Four leads leave a stepper motor through a notch in its cast end cap. A guard is needed there, 30,000 a year.

- Notch: 7 mm wide at its closed end and 7.2 mm at the stator, in a wall 1.1 mm thick, which slopes inward by 1° away from the stator. It runs 6.7 mm from the stator's end face and is open toward the stator, so the guard slides in along the motor's axis. Inside the wall it widens to 11 mm.
- Behind the wall there is 0.83 mm before the coil insulator.
- Leads: 1.3 mm across, side by side at 1.35 mm pitch, their row 5.55 mm from the stator's end face.
- The leads may be bent any way outside, and must not touch the metal edge.
- The guard must not fall out, and may stand at most 1 mm above the wall.
- Nearby winding up to 118 °C.

Soft, heat-proof and able to squeeze round wire: silicone does all three, pressed in a mould with a side core for the slit.

The section is an I across the wall. A neck 7 mm wide and 1.2 mm high fills the notch, with about 0.1 mm of play. Wings 11 mm wide and 0.7 mm thick lie behind the wall, within the 0.83 mm there. A flange of 8.4 × 7.5 mm covers the notch outside, all but the first 0.5 mm at the stator, and stands 0.8 mm proud there and 0.94 mm at its far end, where the wall has sloped away. Once the stator closes the open side, the piece can't leave.

The slit is 5.5 mm long for four leads and 1.1 mm wide, 0.2 mm less than a lead, so it grips them. Outside it flares to 6 × 3 mm, which gives a bent lead a soft slope in place of an edge.

The part in CadQuery (millimetres):

```python
"""Grommet. Slides into the rear cap's notch along x; z = 0 is the top of the frame, x = 0 the end of the stack."""

import cadquery as cq

LEAD_IN = 0.3
POCKET_DEPTH = 6.7
NOTCH_W = 7
WING_W, WING_T, WING_WALL = 11, 0.7, 1.2  # the grommet's wings lie behind a thinned wall
RIM_H = 4.1
BOARD_T = 0.8
LEAD_D = 1.3
LEAD_PITCH = 1.35
LEAD_LIFT = RIM_H + BOARD_T + LEAD_D / 2  # above the end of the stack
GROMMET_L, GROMMET_W, GROMMET_H, GROMMET_SET_BACK, GROMMET_R = 7.5, 8.4, 0.8, 0.5, 0.8
MOUTH_L, MOUTH_W, MOUTH_X = 3, 6, 5
SLIT_PINCH = 0.2  # the grommet's slit is this much narrower than a lead


def lead_slit():
    """The grommet's flared mouth, and the slit that grips the four leads side by side."""
    slit_w, slit_l = 4 * LEAD_PITCH + 0.1, LEAD_D - SLIT_PINCH
    mouth = (
        cq.Workplane("XY")
        .pushPoints([(LEAD_LIFT, 0)])
        .slot2D(slit_w, slit_l, 90)
        .workplane(offset=GROMMET_H)
        .pushPoints([(MOUTH_X, 0)])
        .slot2D(MOUTH_W, MOUTH_L, 90)
        .loft(ruled=True)
    )
    throat = (
        cq.Workplane("XY")
        .pushPoints([(LEAD_LIFT, 0)])
        .slot2D(slit_w, slit_l, 90)
        .extrude(-(WING_WALL + WING_T))
    )
    return mouth.union(throat)


slit = lead_slit()
neck = cq.Workplane("XY", origin=(0, 0, -WING_WALL)).box(
    POCKET_DEPTH, NOTCH_W, WING_WALL, centered=(False, True, False)
)
wings = cq.Workplane("XY", origin=(0, 0, -WING_WALL - WING_T)).box(
    POCKET_DEPTH, WING_W, WING_T, centered=(False, True, False)
)
grommet = (
    cq.Workplane("XY", origin=(GROMMET_SET_BACK, 0, 0))
    .box(GROMMET_L, GROMMET_W, GROMMET_H, centered=(False, True, False))
    .edges("|Z")
    .fillet(GROMMET_R)
    .faces(">Z")
    .edges()
    .fillet(LEAD_IN)
    .union(neck)
    .union(wings)
    .cut(slit)
)

result = grommet
```
